Each quadcopter carries four of these motor arms, 3,200 a year, and pilots replace them after crashes. Taking the front right one, from the craft's centre with the nose toward +y: the motor's axis is at (68.8, 48.2), and the arm runs inward at 34 degrees to the x axis. The motor sits on top on four M2 screws on a 12 mm circle. Its bell is 21 mm across and needs guarding, and a turning 3.8 mm screw head reaches 1 mm below the seat. Two floor plates clamp the root with one M3 screw at (20.1, 15.3). A hard key beside the root has a flat side at x 5.7 and a lobe of R2.2 centred on (4.9, 5.6); the next arm begins at y 0. The motor end takes 120 N up or down without permanent bend.

Bending at the clamp screw settles the section. The lever is 58.8 mm, and the arm is 10.7 mm wide there, less a 3.2 mm hole. At 4 mm thick, 120 N gives 7,056 / 20 = 353 MPa. 7075-T6 yields near 480 MPa, while 6061-T6 would bend.

The moment falls toward the motor, so the arm narrows to 6.6 mm at the neck, where the stress is only about 84 MPa. The tip has three lobes that reach 12.7 mm or more from the motor's axis, ahead of the bell's 10.5 mm. A 4.3 mm hole clears the turning screw head.

One screw alone would let the arm swing. The root therefore has a hollow that fits the key's lobe with 0.1 mm of play, and a flat that meets the next arm.

The arm is cut from sheet with plain through holes. Both faces are alike, so turning it over makes the opposite hand, and one shape serves all four corners.

The model, in CadQuery:

```python
"""Arm. One shape serves all four corners; two of the arms are turned over.

The origin is on the motor's axis, at the underside of the front right arm; x points outward along the arm."""

from math import asin, atan2, cos, hypot, radians, sin
import cadquery as cq

DIAGONAL, DIAGONAL_ANGLE, ARM_ANGLE = 168, 35, 34
MOTOR_X, MOTOR_Y = DIAGONAL / 2 * cos(radians(DIAGONAL_ANGLE)), DIAGONAL / 2 * sin(radians(DIAGONAL_ANGLE))
ARM_T = 4
M3_CLEAR = 3.2
M2_CLEAR = 2.2


def polar(r, angle):
    return r * cos(radians(angle)), r * sin(radians(angle))


def flipped(circles):
    """An outline mirrored in y."""
    return [(x, -y, r) for x, y, r in circles][::-1]


def tangents(circles):
    """Start and end of the straight from each circle to the next."""
    runs = []
    for (x0, y0, r0), (x1, y1, r1) in zip(circles, circles[1:] + circles[:1]):
        a = atan2(y1 - y0, x1 - x0) + asin((r0 - r1) / hypot(x1 - x0, y1 - y0))
        runs.append(((x0 + r0 * sin(a), y0 - r0 * cos(a)), (x1 + r1 * sin(a), y1 - r1 * cos(a))))
    return runs


def outline(circles):
    """The belt that runs anticlockwise round circles (x, y, r); r < 0 is a hollow."""
    runs = tangents(circles)
    belt = cq.Workplane("XY").moveTo(*runs[0][0])
    for (_, end), following in zip(runs, runs[1:] + runs[:1]):
        belt = belt.lineTo(*end).tangentArcPoint(following[0], relative=False)
    return belt.close()


def on_arm(x, y, r):
    """A circle of the frame, in the front right arm's own coordinates."""
    c, s = polar(1, ARM_ANGLE)
    return (x - MOTOR_X) * c + (y - MOTOR_Y) * s, (y - MOTOR_Y) * c - (x - MOTOR_X) * s, r


ARM_SCREW_U = -58.8
KEY_HALF = 5.7
KEY_PLAY = 0.1
ROOT_R = 1.3
LOBE_X, LOBE_Y, LOBE_R, LOBE_SPAN = 4.9, 5.6, 2.2, 2.9
ROOT_X = KEY_HALF + KEY_PLAY + ROOT_R
MOTOR_PCD, MOTOR_RELIEF = 12, 4.3  # four M2 on a 12 mm circle
MOTOR_SCREWS = [polar(MOTOR_PCD / 2, 45 + 90 * k) for k in range(4)]
SHANK_U, SHANK_HALF, SHANK_R, NECK_HALF = -50, 5.4, 325, 3.3
ARM_SIDE = [(10.3, 4.2, -1.6), (7.7, 7.2, 2.2), (0, 10.5, -4), (*MOTOR_SCREWS[1], 3.1), (-12.3, NECK_HALF + 6, -6), (SHANK_U, SHANK_HALF - SHANK_R, SHANK_R)]
ARM_ROOT = [(ROOT_X, 10.7, ROOT_R), (ROOT_X, LOBE_Y + LOBE_SPAN, ROOT_R), (LOBE_X, LOBE_Y, -LOBE_R - KEY_PLAY), (ROOT_X, LOBE_Y - LOBE_SPAN, ROOT_R),
            (ROOT_X, ROOT_R + KEY_PLAY / 2, ROOT_R), (11.5, ROOT_R + KEY_PLAY / 2, ROOT_R)]
ARM = [(10.5, 0, 2.3), *ARM_SIDE, *[on_arm(*c) for c in ARM_ROOT], (-57, -27.4, -22), *flipped(ARM_SIDE)]
ARM_HOLES = {M2_CLEAR: MOTOR_SCREWS, M3_CLEAR: [(ARM_SCREW_U, 0)], MOTOR_RELIEF: [(0, 0)]}

part = outline(ARM).extrude(ARM_T)
for d, places in ARM_HOLES.items():
    part = part.faces(">Z").workplane(origin=(0, 0, 0)).pushPoints(places).hole(d)

result = part
```
